This part steers the mower's cutter up and down and clamps the rubber seal below it. Take the rim of the chassis well as zero height.

The cutter's cup is 76 mm across at its foot, at -28 mm, and widens upward by 0.5° a side. Three keys, the first pointing forward, start at +2.6 mm. They are 4 mm wide there, widen likewise, and reach 42.5 mm radius. The cup moves down 30 mm from this position. Then three bosses over the keys, 7.4 mm across on a 44.5 mm radius, must land at +22 mm. A rough hand twists the cup with 2 N m and lands it with up to 335 N.

The seal's flange lies on the rim with a bead at 59 mm radius, 2.1 mm high; press it to 1.6 mm. Four chassis bosses for 3.9 mm screws end at +1.6 mm, on a 69 mm radius at 45° to forward. Damp, no grease. 20,000 a year.

Two jobs set the shape: a bore with keyways, and a flange that stays flat between screws far apart. Glass-filled polypropylene is stiff enough for both, and the part draws straight from a simple mould.

The cup widens upward, so its largest section enters the bore at the lowest setting. I size the bore for that: 77.4 mm at the foot, with about 0.15 mm left all round. At the highest setting the gap grows to 0.4 mm, the price of the cup's draft. The three keyways share the 2 N m at about 16 N each. Thicker pads round them rise to +22 mm and catch the bosses.

The flange is 3 mm thick. Alone it could bow up between its four screws and ease the bead, so a ring rim, 11 mm higher than the flange, runs close to the bead's circle, and broad ears carry the screws. Three ribs tie rim and bore together.

CAD program (CadQuery, mm):

```python
"""Guide. Its rim keeps the flange flat on the seal's bead from screw to screw.

X points forward and Z up; the origin is on the ground, on the cup's axis, so the rim of the chassis well lies at Z = 100.
"""

import math
import cadquery as cq

ROOT_R = 1
BIG_CLEAR_D = 4.4
CUT_HIGH, CUT_LOW = 55, 25
CARRIER_R = 38
CARRIER_Z = (72, 164)
KEY_W = 4
KEY_R = 42.5
WELL_R = 57
GUIDE_Z = (101.6, 122)
GUIDE_SCREW_R = 69
GUIDE_RIM_R, GUIDE_RIM_H, GUIDE_RIB_T, GUIDE_EAR_R = 58.5, 14, 2.2, 6.5


def tan(degrees):
    return math.tan(math.radians(degrees))


def polar(radius, degrees):
    return (radius * math.cos(math.radians(degrees)), radius * math.sin(math.radians(degrees)))


def cone(z0, z1, d, draft=1):
    """A round boss or core pin on the axis, from its free end z0, where it is d across, to its root z1."""
    root = d + 2 * abs(z1 - z0) * tan(draft)
    (bottom, d0), (top, d1) = sorted([(z0, d), (z1, root)])
    return cq.Workplane(obj=cq.Solid.makeCone(d0 / 2, d1 / 2, top - bottom, cq.Vector(0, 0, bottom)))


def rounded(length, width, radius):
    sketch = cq.Sketch().rect(length, width)
    return sketch.vertices().fillet(radius) if radius else sketch


def pad(x, y, z0, z1, size, radius=0, draft=1, turn=0):
    """A rib, pad or pocket from its free end z0, where it has this size, to its root z1; turn: about the Z axis."""
    grow = abs(z1 - z0) * tan(draft)
    end = rounded(size[0], size[1], radius)
    root = rounded(size[0] + 2 * grow, size[1] + 2 * grow, radius + grow if radius else 0)
    return (
        cq.Workplane("XY", origin=(x, y, z0))
        .placeSketch(end, root.moved(cq.Location(cq.Vector(0, 0, z1 - z0))))
        .loft(ruled=True)
        .rotate((0, 0, 0), (0, 0, 1), turn)
    )


def rooted(feature, z, radius=ROOT_R):
    """A rib or wall that rises from the face at height z, with a fillet round its root and a foot that lies inside that face."""
    box = feature.val().BoundingBox()
    wide = radius + 0.1
    foot = cq.Workplane("XY", origin=(box.center.x, box.center.y, z - 1.2)).box(
        box.xlen + 2 * wide, box.ylen + 2 * wide, 1.2 - radius / 50, centered=(True, True, False)
    )
    near = radius / 2
    root = cq.selectors.BoxSelector(
        (box.xmin - near, box.ymin - near, z - 0.2), (box.xmax + near, box.ymax + near, z + 0.2), boundingbox=True
    )
    return feature.union(foot).edges(root).fillet(radius)


low, high = GUIDE_Z
bore = 2 * (CARRIER_R + (low + CUT_HIGH - CUT_LOW - CARRIER_Z[0]) * tan(0.5)) + 0.3
ears = [polar(GUIDE_SCREW_R, a) for a in (45, 135, 225, 315)]

# flange with its screw ears
guide = cone(low + 3, low, 2 * (WELL_R + 8)).union(
    pad(0, 0, low + 3, low, [2 * (s + GUIDE_EAR_R) for s in ears[0]], GUIDE_EAR_R)
)

# sleeve with its three keyways' walls
sleeve = cone(high, low + 1, bore + 6)
for k in range(3):
    sleeve = sleeve.union(pad(KEY_R - 1, 0, high, low + 1, (10, KEY_W + 6.5), 2, turn=120 * k))
guide = guide.union(sleeve)
guide = (
    guide.edges()
    .filter(lambda e: low + 4 < e.Center().z < high - 1 and math.hypot(e.Center().x, e.Center().y) < bore / 2 + 4)
    .fillet(2)
)
guide = guide.edges(
    cq.selectors.BoxSelector((-50, -50, low + 2.5), (50, 50, low + 3.5), boundingbox=True)
).fillet(1.5)

# rim
rim = cone(low + GUIDE_RIM_H, low + 2, 2 * GUIDE_RIM_R, 0.6).cut(
    cone(low + 2, low + GUIDE_RIM_H, 2 * (GUIDE_RIM_R - GUIDE_RIB_T), 0.6)
)
within = cq.Workplane("XY", origin=(0, 0, low)).circle(GUIDE_RIM_R + 3).extrude(high - low)
guide = guide.union(rooted(rim, low + 3).intersect(within))

# ribs from the sleeve to the rim
rib = rooted(pad(48.5, 0, low + 10, low + 2, (17, GUIDE_RIB_T)), low + 3)
for k in range(3):
    guide = guide.union(rib.rotate((0, 0, 0), (0, 0, 1), 120 * k + 60))

# bore, keyways and screw holes
guide = guide.cut(cone(low - 1, high + 1, bore, 0.7))
for k in range(3):
    guide = guide.cut(pad(KEY_R - 3, 0, low - 1, high + 1, (7, KEY_W + 0.75), 0, 0.5, turn=120 * k))
guide = guide.cut(cq.Workplane("XY", origin=(0, 0, low - 1)).pushPoints(ears).circle(BIG_CLEAR_D / 2).extrude(5))

result = guide
```
